Every line enters a robot's base through this rear panel. Positions are (left, up) in mm, seen from behind, from the middle and the table. The base's end is 130 wide up to 117, and 109 at its top, 151. Its M4 threads: (±58, 10), (±43, 142).

The panel carries:
- a Ø90 socket plate at (14, 57), four M3 on Ø81 at 45°; behind it, sockets and plugs span Ø63
- a lid, 74 x 27, at (8, 116), two M3 66 apart; a 14.5 x 50.5 cell passes
- a board on four M3 posts, 48 x 32 about (8, 116)
- an upright D-sub at (−38, 120), M3 25 apart
- a Ø13 socket at (−38, 21), two M2.5 across a 15 square
- M5 air fittings at left −46, up 43, 62, 81, 100
- an M4 earth stud at (46, 19)

Hands push plugs in. 1,500 a year.

With so many holes in one flat piece, laser cutting does nearly all the work in one step. I take DC01 sheet, zinc plated. It is 3 mm thick, so the fittings, posts and screws can have threads in the panel itself; an M5 gets almost four turns. It also stays stiff when plugs are pushed in.

The outline is 129 mm wide, half a millimetre inside the base on each side, and starts 3 mm above the table.

Behind the socket plate I cut a 72 mm window. The plugs pass through it with the sockets, and 3 mm of metal stays between its edge and the M3 threads. The cell passes a 58 x 22 mm window, which the lid overlaps by 2.5 mm above and below. Clearance holes of 4.5 mm take the four screws into the base.

The part in CadQuery (millimetres):

```python
"""Connector plate."""

import math
import cadquery as cq

CLEAR = {2.5: 2.9, 3: 3.4, 4: 4.5, 5: 5.5, 6: 6.6, 8: 9}
BOX_HALF = 65
BOX_EAVES = 117
PANEL = 3
PLATE_SCREWS = ((58, 10), (-58, 10), (43, 142), (-43, 142))
SUB_PLATE, SUB_PLATE_AT = 90, (14, 57)
RELEASE_AT = (-38, 21)
USER_AT = (-38, 120)
BASE_AIR = [(-46, 43 + 19 * k) for k in range(4)]
LID_WINDOW = (58, 22)
LID_AT = (8, 116)
LID_SCREWS = 66
BATTERY_HOLES = (48, 32)
BATTERY_AT = LID_AT
EARTH_AT = (46, 19)


def polar(radius, angle, about=(0, 0)):
    return about[0] + radius * math.cos(math.radians(angle)), about[1] + radius * math.sin(math.radians(angle))


def bolt_circle(diameter, count, about=(0, 0), start=None):
    """Evenly spaced points; the first lies half a pitch off the x axis, unless start says otherwise."""
    return [polar(diameter / 2, (180 / count if start is None else start) + 360 * k / count, about) for k in range(count)]


def square(about, side):
    return bolt_circle(side * math.sqrt(2), 4, about)


def both_sides(*corners):
    """The corners of the right half of an outline, followed by their mirror images."""
    return [*corners, *[(-x, y) for x, y in corners[::-1] if x]]


def window(width, height, radius, at):
    """A cutter for a rectangular opening with rounded corners."""
    return (
        cq.Workplane("XY")
        .box(width, height, PANEL, centered=(True, True, False))
        .edges("|Z")
        .fillet(radius)
        .translate((*at, 0))
    )


DSUB_HOLES = 25
SMALL_SOCKET_HOLES = 15
SUB_PLATE_SCREWS = bolt_circle(SUB_PLATE - 9, 4, SUB_PLATE_AT)
LID_HOLES = [(LID_AT[0] + way * LID_SCREWS / 2, LID_AT[1]) for way in (1, -1)]
BATTERY_FEET = [(x * BATTERY_HOLES[0] / 2, y * BATTERY_HOLES[1] / 2) for x in (1, -1) for y in (1, -1)]
BATTERY_POSTS = [(BATTERY_AT[0] + x, BATTERY_AT[1] + y) for x, y in BATTERY_FEET]

outline = both_sides((BOX_HALF - 0.5, 3), (BOX_HALF - 0.5, BOX_EAVES), (54, 149))

plate = (
    cq.Workplane("XY")
    .polyline(outline)
    .close()
    .extrude(PANEL)
    .edges("|Z").edges(">>Y[1]").fillet(20)
    .edges("|Z").edges("<Y").fillet(3)
    .edges("|Z").edges(">Y").fillet(4)
    .cut(window(*LID_WINDOW, 4, LID_AT))
    .cut(window(10.6, 19.6, 2, USER_AT))
)

openings = [
    (SUB_PLATE - 18, [SUB_PLATE_AT]),
    (13, [RELEASE_AT]),
    (CLEAR[4], PLATE_SCREWS),
    (5, BASE_AIR),
    (2.5, square(RELEASE_AT, SMALL_SOCKET_HOLES)[::2]),
    (3, SUB_PLATE_SCREWS + LID_HOLES + BATTERY_POSTS + bolt_circle(DSUB_HOLES, 2, USER_AT, 90)),
    (4, [EARTH_AT]),
]
for diameter, spots in openings:
    plate = plate.cut(cq.Workplane("XY").pushPoints(spots).circle(diameter / 2).extrude(PANEL))

result = plate
```
